A curved coil housing has two arc-shaped side plates with a thin polycarbonate cover inside and outside. This part joins the side plates along one straight edge and supports both covers. Measure from the housing's axis and its middle plane.

- Side plates: inner faces 96.84 mm either side of the middle plane. Each brings two M4 screws, at radii of 133.0 and 143.2 mm, on the part's centreline.
- Inner cover: its outer face has a radius of 127 mm. M5 screws at 0 and ±76.2 mm, 1.27 mm off the centreline, away from the cover's edge.
- Outer cover: its inner face has a radius of 149.2 mm. M5 screws at ±44.45 mm on the centreline.
- The covers end 3° beyond the centreline.
- Load: 100 N anywhere along the part.
- Non-magnetic. Quantity: 20 a year.

A straight rectangular bar is the simplest thing that reaches both covers. Three degrees at 127 mm radius is 6.65 mm, so a bar 12.7 mm wide just stays within the covers' edge. It is 22.1 mm high: its flat top touches the outer cover with its two long corners, and its flat underside meets the inner cover along the middle.

Nylon screws want thread at least two diameters long, so I drill all the holes 16 mm deep. Two such holes facing each other would meet in a 22 mm bar. The given positions avoid this, as the nearest are almost 32 mm apart along the bar. The M4 holes in the ends stop 2 mm short of the nearest cross hole.

Milled from acetal and 193.7 mm long, the bar sees under 15 MPa from 100 N at its middle, in any direction.

The model, in CadQuery:

```python
"""End bar."""

from math import sqrt
import cadquery as cq

IN = 25.4
M5_D = 5
M4_D = 4
TAPPED = 16
HOLDER_L = 8.625 * IN
FRAME_RI = 5 * IN
FRAME_RO = 5.875 * IN
FRAME_T, EDGE = 0.5 * IN, 0.3 * IN  # the frame is thick enough to keep the covers' screws (0.2 Nm) so far from their edges
BAR_L = HOLDER_L - 2 * FRAME_T
BAR_SCREW_R = [FRAME_RI + 6, FRAME_RO - 6]
BAR_TOP = sqrt(FRAME_RO**2 - (FRAME_T / 2) ** 2)
OUTER_Z = [-1.75 * IN, 1.75 * IN]
INNER_Z = [-3 * IN, 0, 3 * IN]

outer_taps = (
    cq.Workplane("XZ", origin=(0, BAR_TOP, 0))
    .pushPoints([(0, z) for z in OUTER_Z])
    .circle(M5_D / 2)
    .extrude(TAPPED)
)
inner_taps = (
    cq.Workplane("XZ", origin=(0, FRAME_RI, 0))
    .pushPoints([(EDGE - FRAME_T / 2, z) for z in INNER_Z])
    .circle(M5_D / 2)
    .extrude(-TAPPED)
)

result = (
    cq.Workplane("XY", origin=(0, FRAME_RI, 0))
    .box(FRAME_T, BAR_TOP - FRAME_RI, BAR_L, centered=(True, False, True))
    .cut(outer_taps)
    .cut(inner_taps)
)

for s in (-1, 1):
    bar_end_taps = (
        cq.Workplane("XY", origin=(0, 0, s * BAR_L / 2))
        .pushPoints([(0, r) for r in BAR_SCREW_R])
        .circle(M4_D / 2)
        .extrude(-s * TAPPED)
    )
    result = result.cut(bar_end_taps)
```
